A vehicle's scanner stands on an arch bent from steel band, 101 mm wide and 6 mm thick, with a 38 mm slot along part of each leg. Sideways the band is limp. One of these parts along each edge must stiffen it from inside.
- Datum: centre line, and the cabinet roof right beside the legs; toward the middle it rises 29 mm.
- Inner faces of the band: legs at ±270 mm up to 324.5 mm; 45° shoulders; top at 473 mm, from -121.5 to +121.5 mm. Inside bend radius 6 mm.
- Cable clips on one leg and the shoulder above it end 7 mm from the band's rear edge.
- Sideways load at the scanner: 90 N.
- The roof is a separate, painted assembly and must not be rubbed.
- 60 a year.

What counts is depth across the band. A rib 14 mm deep and 6 mm thick on each edge raises a slotted leg's second moment of area from about 1,130 to 15,500 mm⁴, nearly fourteen times. A thicker band would need 2.4 times the thickness for the same.

Each rib is one flat arch, laser-cut, so it follows legs, shoulders and top without a joint at the bends, where the moment is high. It is S235, to be welded to the band.

Its outer corners have a 7 mm radius, 1 mm more than the band's inside bends, so it seats on the flats and not in the corners. The 6 mm thickness stays 1 mm clear of the cable clips. That leaves no room for a weld bead beside them, so the rear rib's inside fillet is laid in stitches that stop 10 mm short of each clip. The feet stop 2 mm above the roof, which keeps paint from rubbing and lets the mast lift off.

Powder coating follows after welding.

The model, in CadQuery:

```python
"""Mast rib, drawn flat: x from the centre line, y up from the floor. The cabinet roof beside the legs is at y = 805."""

import math
import cadquery as cq


def tan(degrees):
    return math.tan(math.radians(degrees))


def symmetric(half):
    """An outline from its right half."""
    return [*half, *[(-x, y) for x, y in reversed(half)]]


HALF = 270  # half the body's width
MAST_T = 6
MAST_KNEE_Z = 1132
MAST_TOP_Z = 1284
MAST_X = HALF + MAST_T
MAST_TOP_X = MAST_X - (MAST_TOP_Z - MAST_KNEE_Z)  # the shoulders rise at 45 degrees
RIB_W, RIB_Z = 14, 807


def make_mast_rib():
    def arch(inset):
        shift = inset * tan(22.5)
        return symmetric([(MAST_X - inset, RIB_Z), (MAST_X - inset, MAST_KNEE_Z - shift), (MAST_TOP_X - shift, MAST_TOP_Z - inset)])

    outer, inner = arch(MAST_T), arch(MAST_T + RIB_W)
    return (
        cq.Workplane("XY")
        .polyline([*outer, *reversed(inner)])
        .close()
        .extrude(MAST_T)
        .edges("|Z and (not <Y)")
        .fillet(MAST_T + 1)
    )


result = make_mast_rib()
```
